Inside a hollow robot joint, one slender piece must carry the output's angle back to an encoder and shield the cables that pass through. Please design it for 1,200 a year.

z runs along the joint's axis. The output hub has a Ø17 H7 bore from z = 9.5 to 25.7, and a 2 mm wide key at 67.5° that reaches z = 11. A grease seal's lip runs on the piece at z = 49.5 to 53.5, at up to 2,400 rpm. The encoder ring, bore Ø17, sits at z = 166.1 to 169.6, and a ball bearing, bore Ø17, at z = 170.5 to 174.5. A circuit board starts at z = 176.

A shaft with an Ø18 bore spins round it. The cables need Ø14, inside a nylon sleeve 0.25 mm thick that lines the piece's bore and runs past both its edges. Seal and bearing drag with about 0.05 N m; between hub and encoder that may twist the piece by 10 arc seconds at most.

The Ø18 shaft bore and the Ø14 cables leave room for a thin tube only, and twist decides its material. In 304 stainless steel, Ø17 outside and Ø15 inside, 0.05 N m over 140 mm gives 50 × 140 / (77,000 × 3,190) rad, about 6 arc seconds. Aluminium, a third as stiff, would give about 17.

I start from drawn tube, which already has the long bore, and face it to 165.5 mm. It runs from z = 9.5 to 175 and so ends 1 mm short of the board. The outside is ground to one diameter, Ø16.98, so hub, encoder ring and bearing all fit from the end. Both outer edges have 0.3 mm chamfers to enter them.

A notch 2.02 mm wide and 1.7 mm long takes the key; retaining compound in the 16 mm hub bore removes the last play. The seal's track is ground to Ra 0.4 µm to spare the lip; wear of the soft 304 is to be tested.

The model, in CadQuery:

```python
"""Large cable tube."""

import cadquery as cq

PLAY = 0.02  # off the tube's diameter, and on the notch's width
TUBE_KEY = dict(width=2, reach=1.5, angle=67.5)  # in the output hub and a notch of the cable tube
HUB_FACE = 8
PILOT = 2
SEAL = 4
SPRING = 1
STANDOFF = 6
ENCODER = 3.5
READ_HEAD = 1
READ_GAP = 0.5
HOOD = dict(top=3, boss=2.5)


def cartridge(band, cup, stack, winding, brake, front, rear, steady):
    """A cartridge's sizes, with the levels that follow from them."""
    sensor_end = band + PILOT
    cup_end = sensor_end + cup
    gear_end = cup_end + PILOT + 1
    front_seat = gear_end - PILOT + SEAL + 1.5
    boss_end = front_seat + front[3]
    stack_start = boss_end + 1 + winding
    stack_end = stack_start + stack
    floor = stack_end + winding + 2
    carrier_end = floor + rear[3] + SPRING + 1.5
    brake_end = carrier_end + brake
    reader = brake_end + STANDOFF
    joint_ring = reader + BOARD + READ_HEAD + READ_GAP
    ceiling = joint_ring + ENCODER + 0.9
    board = ceiling + HOOD["top"] + HOOD["boss"]
    return dict(tube_r=steady[1] / 2, tube_start=HUB_FACE + 1.5, tube_end=board - 1)


BOARD = 1.6
LARGE = cartridge(
    band=20, cup=42, stack=36, winding=6, brake=19,
    front=(6806, 30, 42, 7), rear=(6805, 25, 37, 7), steady=(6703, 17, 23, 4))


def make_cable_tube(tube_r, tube_start, tube_end):
    """It carries the output's angle to the joint's encoder: keyed to the output hub, and bonded there with retaining compound."""
    r, bore_r = tube_r - PLAY / 2, tube_r - 1
    tube_notch_end = tube_start + TUBE_KEY["reach"] + 0.2
    notch = (
        cq.Workplane("XY")
        .box(2 * r, TUBE_KEY["width"] + PLAY, tube_notch_end, centered=(False, True, False))
        .rotate((0, 0, 0), (0, 0, 1), TUBE_KEY["angle"])
    )
    return (
        cq.Workplane("XY", origin=(0, 0, tube_start))
        .circle(r)
        .extrude(tube_end - tube_start)
        .faces("|Z")
        .edges()
        .chamfer(0.3)
        .faces(">Z")
        .workplane(origin=(0, 0, tube_end))
        .hole(2 * bore_r)
        .cut(notch)
    )


result = make_cable_tube(**LARGE)
```
